The heel block joins a robot's foot to its ankle and gives two calf actuators their lever. Zero is the ankle's centre; x is across, y to the rear, z up.

Below, a force sensor offers a 44 mm round face at z = −40, with four M6 threads, 11 mm deep, at x ±11, y ±12. The ankle's cross has a 10 mm pin along y, which ends at ±30; its body reaches y ±20. The pin runs in flanged bushes, 12 mm outside, 8 mm long, with 1 mm flanges. Two rod ends sit on a 10 mm pin along x at y 60, z 8; their inner faces are at x ±18.

The shin's fork ends, rounded 13 mm about the centre and reaching x ±25, tilt 20° to either side above the block. Both rods together push or pull with 8 kN, nearly upright. We need 60 a year.

The rods pull 48 mm behind the rear screws, so the floor of this block is the part to watch. Its height is bounded: tilted by 20°, the shin's fork dips to 25 sin 20° + 13 cos 20° = 20.8 mm below the centre. I put the floor's top at −22, which makes it 18 mm thick and 44 mm wide.

At the rear screws the floor bends with 8,000 N × 48 mm, less the rear bush's 4,000 N × 13 mm: 330 N m. Through the screw holes and counterbores that is about 250 MPa. It calls for 7075-T6, milled from solid, which leaves a factor of two to yield, and fatigue must be tested.

Two cheeks, 9 mm thick, start at y ±21 to leave room for the bush flanges. The lever is 36 mm wide and just fills the space between the rod ends, with 5 mm of metal round its pin. Counterbores 7 mm deep sink the M6 heads and leave 11 mm under them.

The part in build123d (millimetres):

```python
"""Heel block."""

import math
from build123d import *

ANKLE_HEIGHT = 80
ANKLE_LEVER = (60, 8)
ANKLE_SPREAD = 29
CLEAR = {2: 2.4, 2.5: 2.9, 3: 3.4, 4: 4.5, 5: 5.5, 6: 6.6, 8: 9}
COUNTERBORE = {3: 6.5, 4: 7.6, 5: 9.5, 6: 11}
BUSHES = {4: (6, 4, 9), 10: (12, 8, 18)}  # flanged bushes by pin: outside, length, flange
BUSH_FLANGE = 1
BALL_WIDTH = 22
X, Y, Z = Vector(1, 0, 0), Vector(0, 1, 0), Vector(0, 0, 1)
CUT = Mode.SUBTRACT
FAR = 600


def corners(u, v, about=(0, 0)):
    return [(about[0] + a * u, about[1] + b * v) for a in (-1, 1) for b in (-1, 1)]


def both(half):
    """An outline that is symmetric about u = 0, from its right half."""
    return [*half, *((-p[0], *p[1:]) for p in reversed(half) if p[0])]


def across(axis, w):
    return Plane.YZ.offset(w) if axis.X else Plane.XZ.offset(-w) if axis.Y else Plane.XY.offset(w)


def joined(arcs):
    """A face from arcs (start, middle, end) and sharp corners, with lines between them."""
    edges = []
    for arc, following in zip(arcs, arcs[1:] + arcs[:1]):
        if len(arc) == 3:
            edges.append(Edge.make_three_point_arc(*arc))
        if (following[0] - arc[-1]).length > 1e-6:
            edges.append(Edge.make_line(arc[-1], following[0]))
    return Face(Wire(edges))


def outline(points):
    """A polygon through (u, v), or (u, v, radius) for a rounded corner."""
    arcs = []
    for before, here, after in zip(points[-1:] + points[:-1], points, points[1:] + points[:1]):
        p, r = Vector(here[:2]), sum(here[2:])
        a, b = (Vector(before[:2]) - p).normalized(), (Vector(after[:2]) - p).normalized()
        half = math.acos(max(a.dot(b), -1)) / 2
        leg = r / math.tan(half)
        arcs.append([p + a * leg, p + (a + b).normalized() * (r / math.sin(half) - r), p + b * leg] if r else [p])
    return joined(arcs)


def belt(wheels):
    """The outline of a belt laid anticlockwise round circles (u, v, radius); a negative radius is a hollow."""
    normals = [math.atan2(b[1] - a[1], b[0] - a[0]) - math.acos(round((a[2] - b[2]) / math.dist(a[:2], b[:2]), 9))
               for a, b in zip(wheels, wheels[1:] + wheels[:1])]
    arcs = []
    for (u, v, r), start, end in zip(wheels, normals[-1:] + normals[:-1], normals):
        sweep = (end - start) % math.tau - (math.tau if r < 0 else 0)
        turns = (start, start + sweep / 2, start + sweep) if r else (0,)
        arcs.append([Vector(u + r * math.cos(t), v + r * math.sin(t)) for t in turns])
    return joined(arcs)


def rect(u0, u1, v0, v1, r=0):
    return outline([(u0, v0, r), (u1, v0, r), (u1, v1, r), (u0, v1, r)])


def pad(width, height, at=(0, 0), r=0):
    return rect(at[0] - width / 2, at[0] + width / 2, at[1] - height / 2, at[1] + height / 2, r)


def disc(d, at=(0, 0)):
    return Face(Wire.make_circle(d / 2, Plane((*at[:2], 0))))


def slab(axis, sketch, start, end, mode=Mode.ADD):
    """Extrudes one sketch or several along an axis, from start to end."""
    faces = [across(axis, start) * face for face in (sketch if isinstance(sketch, list) else [sketch])]
    return extrude(faces, abs(end - start), dir=axis * math.copysign(1, end - start), mode=mode)


def drill(axis, d, spots, start=-FAR, end=FAR):
    slab(axis, [disc(d, at) for at in spots], start, end, CUT)


def counterbore(axis, thread, spots, seat, top):
    drill(axis, CLEAR[thread], spots, seat, seat + math.copysign(20, seat - top))
    drill(axis, COUNTERBORE[thread], spots, seat, top)


ANKLE_CROSS, ANKLE_PIN, ANKLE_CHEEK = (15, 20, 11), 10, 9  # half sizes of the cross
POST = ANKLE_SPREAD - BALL_WIDTH / 2  # half width of the lugs between two rod ends
SOLE, FOOT_PLATE, FOOT_SENSOR = 8, 10, (64, 22)
FOOT_TOP = SOLE + FOOT_PLATE - ANKLE_HEIGHT
SENSOR_TOP, SENSOR_FACE, HEEL_FLOOR, HEEL_SEAT = FOOT_TOP + FOOT_SENSOR[1], 44, 18, 11
HEEL_BOLTS = corners(11, 12)

inside, floor = ANKLE_CROSS[1] + BUSH_FLANGE, SENSOR_TOP + HEEL_FLOOR
with BuildPart() as block:
    slab(X, belt([(-30, SENSOR_TOP, 0), (48, SENSOR_TOP + 14, 14), (*ANKLE_LEVER, 10), (38, floor + 8, -8),
                  (30, floor + 9, 0), (25, floor, 0), (-30, floor, 0)]), -POST, POST)
    slab(Z, pad(SENSOR_FACE, 2 * (inside + ANKLE_CHEEK)), SENSOR_TOP, floor)
    cheek = belt(both([(POST, floor, 0), (POST, floor + 9, 0), (0, 0, 12)]))
    for side in (-1, 1):
        slab(Y, cheek, side * inside, side * (inside + ANKLE_CHEEK))
    drill(Y, BUSHES[ANKLE_PIN][0], [(0, 0)], -inside - ANKLE_CHEEK, inside + ANKLE_CHEEK)
    counterbore(Z, 6, HEEL_BOLTS, SENSOR_TOP + HEEL_SEAT, floor)
    drill(X, ANKLE_PIN, [ANKLE_LEVER])

result = block.part
```
